A child reverses a toy's motor by sliding this knob. Under it is a miniature switch that a hard thumb would crush.

Heights count from the board's top; the switch's middle is the datum.
- Switch body: 6.6 in x, 9 in y, 4.5 high. Its lever is 1.5 x 2, ends at 8.5, and travels 1 mm to each side along y.
- Deck: from 9.5 to 10.9, with a slot 7.2 wide and 13 long in y. The deck is fitted after the knob.
- A film on the deck has a slot 7.4 wide and 9.4 long.
- The block's rim is at 11.7; small fingers must get hold of the knob above it.
- Two ribs support the board from below at x = ±4.5, each 5 long in y.
- The knob must not come out upward.
- 50,000 a year.

The thumb's push needs a way round the switch. Two legs go down beside its body at x = ±4.5 and end 0.1 above the board, right over the supporting ribs. The lever's hole has 0.5 of room at its end, so the legs land first and the lever takes little of the push.

Above, a knob 6.5 across stands 8 over the film, with its top edge rounded by 0.8. A skirt of 10.6 x 17 is wider than the deck's slot: it keeps the knob in and covers the slot at both ends of travel. A collar 10.4 long meets the slot's ends 0.3 after the lever's own travel, so the switch gets its full throw. A hard shove therefore lands on the lever's own stop first, and on the deck only once the lever has given 0.3. Whether the lever bears that must be tried on the bought switch before the mould is cut.

It is moulded in ABS. The hole is 0.04 under the lever's size and presses on. A narrow core runs on up the knob, so that it doesn't sink.

The part in FreeCAD (millimetres):

```python
"""Knob. Pressed on the switch's lever. Its skirt keeps it under the deck, and its collar meets the ends of the deck's slot.
A push from above goes by its two legs, past the switch, to the ribs of the base.
Here z = 0 is the skirt's underside, 7.65 above the board's top. DECK, BOARD_Z and KNOB_Z count from the block's underside, 8.3 below the board's top."""

import math
import FreeCAD as App
import Part
from FreeCAD import Vector

PLAY = 0.2  # the collar is a quarter of this wider than the knob, and the core half of this narrower than the lever
WALL = 1.5
DRAFT = 0.7
SLOPE = math.tan(math.radians(DRAFT))
LEAD_IN = 0.3
SET_BACK = 0.5  # room over the lever's end in its hole
RIB = 1.2
SOFT_EDGE = 0.8
DECK = (17.8, 19.2)
PANEL_T = 0.15
DECK_SLOT = (7.2, 13)
BOARD_Z, BOARD_T = 7.5, 0.8
BOARD_TOP = BOARD_Z + BOARD_T
PROP_X = 4.5
INSERT_TIGHT = 0.04
SLIDE_BODY = (6.6, 9, 4.5)
SLIDE_LEVER = (1.5, 2, 4)
SLIDE_TRAVEL = 2
KNOB_D, KNOB_H = 6.5, 8
KNOB_SKIRT = (10.6, 17, 1.6)
KNOB_Z = 15.95  # underside of its skirt
KNOB_HUB = (4.4, 2.6)  # across, long
KNOB_LEG, KNOB_FLOAT = (6, 1.2), 0.1  # long, thick; clear of the board
KNOB_PLAY = 0.3  # to the deck's slot at each end of its travel


def blade(long, height, thick=RIB):
    """A drafted rib along x that stands on z = 0; thick is its size at the tip."""
    x, y = long / 2, thick / 2 + height * SLOPE
    x2, y2 = x - height * SLOPE, thick / 2
    # a wedge narrows along y, so it is turned to stand up
    rib = Part.makeWedge(-x, 0, -y, -y2, -x2, x, height, y, y2, x2)
    return rib.rotated(Vector(0, 0, 0), Vector(1, 0, 0), 90)


def post(d, height):
    """A drafted round boss or hole that is d across at z = 0."""
    return Part.makeCone(d / 2, d / 2 - height * SLOPE, height)


def slot(long, wide, height):
    """A plate with round ends, long along y, that stands on z = 0."""
    r = wide / 2
    y = long / 2 - r
    outline = Part.Wire([
        Part.LineSegment(Vector(r, -y, 0), Vector(r, y, 0)).toShape(),
        Part.Arc(Vector(r, y, 0), Vector(0, y + r, 0), Vector(-r, y, 0)).toShape(),
        Part.LineSegment(Vector(-r, y, 0), Vector(-r, -y, 0)).toShape(),
        Part.Arc(Vector(-r, -y, 0), Vector(0, -y - r, 0), Vector(r, -y, 0)).toShape(),
    ])
    return Part.Face(outline).extrude(Vector(0, 0, height))


def hanging(z):
    """A place at height z from which a feature grows downward."""
    return App.Placement(Vector(0, 0, z), App.Rotation(Vector(1, 0, 0), 180))


high = DECK[1] + PANEL_T + KNOB_H - KNOB_Z
seat = BOARD_TOP + SLIDE_BODY[2] + SLIDE_LEVER[2] + SET_BACK - KNOB_Z

knob = post(KNOB_D, high)
knob = knob.makeFillet(SOFT_EDGE, [e for e in knob.Edges if e.CenterOfMass.z > high - 0.01])
skirt = slot(KNOB_SKIRT[1], KNOB_SKIRT[0], KNOB_SKIRT[2])
collar = slot(DECK_SLOT[1] - SLIDE_TRAVEL - 2 * KNOB_PLAY, KNOB_D + PLAY / 4, DECK[1] - KNOB_PLAY - KNOB_Z)
hub = post(*KNOB_HUB).transformed(hanging(0).toMatrix())

legs = []
for x in (-PROP_X, PROP_X):
    leg = blade(KNOB_LEG[0], KNOB_Z - BOARD_TOP - KNOB_FLOAT, KNOB_LEG[1])
    place = hanging(0) * App.Placement(Vector(x, 0, 0), App.Rotation(Vector(0, 0, 1), 90))
    legs.append(leg.transformed(place.toMatrix()))

part = knob.multiFuse([skirt, collar, hub] + legs).removeSplitter()

lever_x, lever_y = SLIDE_LEVER[0] - INSERT_TIGHT, SLIDE_LEVER[1] - INSERT_TIGHT
lever_hole = Part.makeBox(lever_x, lever_y, seat + KNOB_HUB[1], Vector(-lever_x / 2, -lever_y / 2, -KNOB_HUB[1]))
core = post(SLIDE_LEVER[0] - PLAY / 2, high - seat - WALL).translated(Vector(0, 0, seat))
lead_in = Part.makeCone(SLIDE_LEVER[1] / 2 + LEAD_IN, SLIDE_LEVER[1] / 2 - LEAD_IN, 2 * LEAD_IN, Vector(0, 0, -KNOB_HUB[1]))

result = part.cut(lever_hole).cut(core).cut(lead_in).removeSplitter()
Part.show(result)
```
